Gear tub for the brush roller of a floor robot; 100,000 a year; dust and hair.
- Datum: roller axis on the roller housing's end wall; x rearward, y up, z outward (mm).
- End wall: on z 0, with through holes 13.2 across at the axis and 6.3 across at (-11.9, 11.9), free behind to z -5.3. Two 2.2 mm screws at (0.5, 25.5), (16.5, 19.5).
- Output shaft: gear 18.7 across, z 2 to 5.5; bush 10 outside, 6 long.
- Idler: 17.7 across, z 2 to 5.5, at (-11.9, 11.9), on a 3 mm pin 10 long. The cluster's wheel passes over it from z 5.9.
- Cluster: 31.7 across, 2 mm pin at (-23.4, 17).
- Motor: behind z 0 at (-43, 16); boss 10, two M2.5 screws 16 apart.
- Cover: on z 9.7; 2.2 mm screws at (12.2, 3.3), (-20, 36.1), (-52, 26.7).
- Output: 0.055 Nm, 0.12 at a jam, 1,200 rpm.

The idler decides this part. The cluster's wheel passes over it, so its pin can't reach the cover and has to stand on one end. At a jam each mesh pushes with 0.12 / 0.0084 = 14 N, and the two together with up to 30 N. A 1.6 mm floor alone would be a poor hold. I add a boss, 6 mm across and 5 mm long, that reaches back into the end wall's hole, and the pin stands 6 mm deep.

The rest is an injection moulded ABS tub, 9.7 mm deep with 1.6 mm walls, wrapped round motor, cluster and output.

The output's bush needs 6 mm of length too. A nose 13 mm across runs back through the wall to z -4.4 and holds it. The nose also centres the case on the roller's axis.

One flat ear above the output takes both screws to the housing. It lies in the plane of the floor, so the mould's parting steps down to it. The tub's outside widens toward the rim by 1 degree, and above the ear that would hook the mould's inner half by 8.1 x tan 1° = 0.14 mm. So that stretch of wall leans in toward the rim by 1 degree instead, from 1.9 mm thick at the ear to 1.6 mm at the rim. Its two ends lean by 4 degrees, where the mould's halves shut on each other. The motor's screw heads sit in shallow seats, clear of the gears.

The model, in CadQuery:

```python
"""Roller case."""

import math
import cadquery as cq

DRAFT = 0.6  # degrees, on the nose, the idler's boss and bores; the tub's walls have 1
SHUT = 4  # degrees by which an edge leans where the mould's halves shut on each other
THIN_FILLET = 0.6
PILOT_S, CLEAR_S, BOSS_S = 1.75, 2.5, 4.8  # for thread-forming screws 2.2
MODULE = 0.7
FACE = 3.5
PINION = 12
CLUSTER = 44
ROLLER_FINAL = 24
CASE_T = 1.6
ROLLER_CASE_H = 9.7
LEVELS = (2, 5.9, 9.8)  # planes of mesh; only the first two lie in this case
IDLER_PIN = (3, 10)
IDLER_BOSS = (6, 5)
ROLLER_EARS = [(0.5, 25.5), (16.5, 19.5)]  # from the roller's axis


def step(start, angle, r):
    return start[0] + r * math.cos(math.radians(angle)), start[1] + r * math.sin(math.radians(angle))


def bearing_of(a, b):
    return math.degrees(math.atan2(b[1] - a[1], b[0] - a[0]))


def hull(*circles):
    """The outline of a belt drawn tight round circles (centre, radius)."""
    reach = lambda c, a: c[0][0] * math.cos(math.radians(a)) + c[0][1] * math.sin(math.radians(a)) + c[1]
    touched = [max(circles, key=lambda c: reach(c, k + 0.01)) for k in range(360)]
    ring = [c for c, before in zip(touched, [touched[-1], *touched]) if c is not before]
    runs = [bearing_of(a[0], b[0]) - math.degrees(math.acos((a[1] - b[1]) / math.dist(a[0], b[0]))) for a, b in zip(ring, [*ring[1:], ring[0]])]
    belt = cq.Workplane("XY").moveTo(*step(ring[0][0], runs[-1], ring[0][1]))
    for k, (centre, r) in enumerate(ring):
        start, end, (onward, onward_r) = runs[k - 1], runs[k], ring[(k + 1) % len(ring)]
        belt = belt.threePointArc(step(centre, start + (end - start) % 360 / 2, r), step(centre, end, r))
        belt = belt.lineTo(*step(onward, end, onward_r))
    return belt.close().val()


def prism(outline, z0, z1, draft=0):
    """The outline as it is at z0, drawn to z1 and narrowing by the draft."""
    return cq.Workplane(obj=outline.moved(cq.Location(cq.Vector(0, 0, z0)))).toPending().extrude(z1 - z0, taper=draft)


def rods(points, d, z0, z1, draft=DRAFT):
    """Round bosses or holes, d across at z0."""
    base, length = cq.Plane((0, 0, z0), (0.6, 0.8, 0), (0, 0, math.copysign(1, z1 - z0))), abs(z1 - z0)
    cone = cq.Solid.makeCone(d / 2, d / 2 - length * math.tan(math.radians(draft)), length).moved(cq.Location(base))
    return cq.Workplane("XY").pushPoints(points).eachpoint(lambda loc: cone.moved(loc))


def pins(points, d, z0, z1):
    return cq.Workplane("XY", origin=(0, 0, z0)).pushPoints(points).circle(d / 2).extrude(z1 - z0)


def seat(d, floor, mouth):
    """The bore for a pressed bush or bearing: straight at its floor, with a lead-in toward its mouth."""
    land = floor + math.copysign(2.8, mouth - floor)
    r = (d - 0.04) / 2
    wide = r + abs(mouth - land) * math.tan(math.radians(4))
    return (
        cq.Workplane("XZ")
        .polyline([(0, floor), (r, floor), (r, land), (wide, mouth), (0, mouth)])
        .close()
        .revolve(360, (0, 0), (0, 1))
    )


ROLLER_IDLER = step((0, 0), 135, MODULE * ROLLER_FINAL)
ROLLER_CLUSTER = step(ROLLER_IDLER, 156, MODULE * (ROLLER_FINAL + PINION) / 2)
ROLLER_MOTOR = step(ROLLER_CLUSTER, 183, MODULE * (PINION + CLUSTER) / 2)
ROLLER_LUGS = [step((0, 0), 15, 12.6), step(ROLLER_CLUSTER, 80, 19.4), step(ROLLER_MOTOR, 130, 14)]


def motor_screws(motor, first, span):
    return [step(motor, bearing_of(motor, first) + a, span / 2) for a in (-90, 90)]


def roller_case_outline(inset=0):
    return hull((ROLLER_MOTOR, 12.9 - inset), (ROLLER_CLUSTER, 18.3 - inset), ((0, 0), 11.5 - inset))


IDLER_FOOT = LEVELS[0] + FACE + 0.3 - IDLER_PIN[1]  # the cluster passes over the idler, so its pin stands deep in a boss instead of reaching the cover

case = prism(roller_case_outline(), ROLLER_CASE_H, 0, 1).union(rods(ROLLER_LUGS, BOSS_S, ROLLER_CASE_H, 0, 1))

# above the ear the mould's inner half forms the wall's outside, so there it leans in toward the rim
ear = hull(*[(p, 3.4) for p in ROLLER_EARS], ((0, 4), 6))
lean = (ROLLER_CASE_H - CASE_T) * math.tan(math.radians(1))
case = case.union(
    prism(roller_case_outline(-lean), CASE_T, ROLLER_CASE_H, 1).intersect(prism(ear, CASE_T, ROLLER_CASE_H, -SHUT))
)

case = (
    case.union(prism(ear, 0, CASE_T))
    .union(rods([(0, 0)], 13, 0, -4.4))
    .union(pins([ROLLER_CLUSTER], 5, -1.4, 0))
    .union(rods([ROLLER_IDLER], IDLER_BOSS[0], 0, -IDLER_BOSS[1]))
)

room = prism(roller_case_outline(CASE_T), ROLLER_CASE_H, CASE_T, 1).faces("<Z").edges().fillet(THIN_FILLET)
case = (
    case.cut(room)
    .union(pins([ROLLER_CLUSTER], 5, CASE_T, LEVELS[0] - 0.15))
    .union(pins([ROLLER_IDLER], IDLER_BOSS[0], CASE_T, LEVELS[0] - 0.15))
)

screws = motor_screws(ROLLER_MOTOR, ROLLER_CLUSTER, 16)
case = (
    case.cut(seat(10, -4.4, CASE_T))
    .cut(pins([ROLLER_MOTOR], 10.1, -1, 3))
    .cut(pins(screws, 2.8, -1, 3))
    .cut(pins(screws, 5.3, CASE_T - 0.2, CASE_T))
    .cut(pins(ROLLER_EARS, CLEAR_S, -1, 3))
    .cut(pins([ROLLER_CLUSTER], 1.98, -0.4, 3))
    .cut(pins([ROLLER_IDLER], IDLER_PIN[0] - 0.03, IDLER_FOOT, 3))
    .cut(rods(ROLLER_LUGS, PILOT_S, ROLLER_CASE_H, CASE_T))
)

result = case
```
